A ball bearing, 65 mm outside, sits in a motor's end cover with its outer ring 0.04 mm proud of the cover's rear face. This part keeps it there against a push of 1,560 N from the shaft. The cover offers eight M2.5 threads on a 71 mm circle, midway between eight open M6 holes on an 80 mm circle, through which the customer's screws may protrude. A 53 mm shaft boss turns through the middle, and a rotor disc turns 6.5 mm behind the cover's face; screw heads are 2.5 mm high. The place is dry and indoors, and 400 are needed a year.

The part is flat, so it is cut by laser from 6061-T6, with no tool to pay for. Its 61 mm bore covers 2 mm of the bearing's outer ring and stays 4 mm clear of the turning boss.

The push comes to 1,560 / 8 = 195 N a screw, on a lever of about 4 mm from ring to screw. That bends each ear hardest across its screw hole, where about 6.5 mm of width is left: 195 x 4 / (6.5 x 3² / 6) gives about 80 MPa, and 6061-T6 yields at 240 MPa. Plate and screw heads together take 5.5 mm of the 6.5 mm, which leaves 1 mm to the rotor.

A laser cannot change the sheet's thickness, so the plate is 3 mm, a stock thickness of 6061-T6. A size between stock ones, such as 2.66 mm, would have to be milled as well.

A full disc wide enough for the screws would cover the M6 holes. The disc therefore stops at 70 mm, 2 mm short of them, and eight round ears of 8 mm carry the 2.9 mm screw holes. Fillets of 4.5 mm blend the ears into the disc.

The model, in build123d:

```python
"""Bearing retainer. Clamps the front bearing's outer ring in the cover, and takes a push on the hub."""

from build123d import *

SCREW_CLEAR = 2.9
MOUNT_N = 8
POCKET_R = 4.5  # fillets between ears and disc
RETAINER_D, RETAINER_BORE, RETAINER_T, RETAINER_PCD, RETAINER_EAR, RETAINER_ANGLE = 70, 61, 3, 71, 8, 22.5  # stock sheet; a screw between each two mounting holes


def retainer_outline():
    """A disc with round ears that blend into it."""
    with BuildSketch() as outline:
        Circle(RETAINER_D / 2)
        with PolarLocations(RETAINER_PCD / 2, MOUNT_N, RETAINER_ANGLE):
            Circle(RETAINER_EAR / 2)
        fillet([v for v in outline.vertices() if abs(Vector(v).length - RETAINER_D / 2) < 0.01 and abs(v.Y) > 0.01], POCKET_R)
    return outline.sketch


outline = retainer_outline()
with BuildPart() as retainer:
    extrude(outline, amount=RETAINER_T)
    Hole(RETAINER_BORE / 2)
    with PolarLocations(RETAINER_PCD / 2, MOUNT_N, RETAINER_ANGLE):
        Hole(SCREW_CLEAR / 2)

result = retainer.part
```
